- The bar goes under a standing drum's bottom rim before a trolley tips the drum over. Afterwards it stops the lying drum from sliding off at the toe end.
- Datum: the trolley's centre plane (x = 0) and the bar's lower edge (z = 0), with the trolley on its wheels.
- Two flat post tips carry it, each 38 mm wide and centred on x = ±250. They back it from z = 0 to 22.
- The drum's centre is at z = 158; its rim is 572 mm across.
- Load: a full drum, 2,450 N, square to the bar's face and shared by the two points where the rim crosses it.
- It has to slip under a drum leaned back by hand, so no more than 8 mm thick.
- 3,000 a year, indoors, with oil drips.

The rim crosses the bar between x = 238 and 254 on each side, and the post tips reach from 231 to 269. The drum's weight therefore presses the bar onto its supports and hardly bends it. Mild steel S235 is enough.

It is a plain strip, 552 x 26 x 5 mm, laser cut from plate. That needs no tool at 3,000 a year. It runs 7 mm past each tip and 4 mm above it, which leaves a ledge for the weld.

The 5 mm thickness keeps it easy to push under the rim. The two corners of the leading edge are rounded to 4 mm, as they go in first and stand out at the sides; the other two have 1.5 mm.

CAD program (CadQuery, mm):

```python
"""Toe bar, drawn lying flat on the face that the post tips back.

x is as in the brief; y is the brief's z, from the lower edge up to the leading edge; z is the thickness.
"""

import cadquery as cq

TOE_L, TOE_H, TOE_T, TOE_R, TOE_EASE = 552, 26, 5, 4, 1.5

result = (
    cq.Workplane("XY")
    .box(TOE_L, TOE_H, TOE_T, centered=(True, False, False))
    .edges("|Z and >Y")
    .fillet(TOE_R)
    .edges("|Z and <Y")
    .fillet(TOE_EASE)
)
```
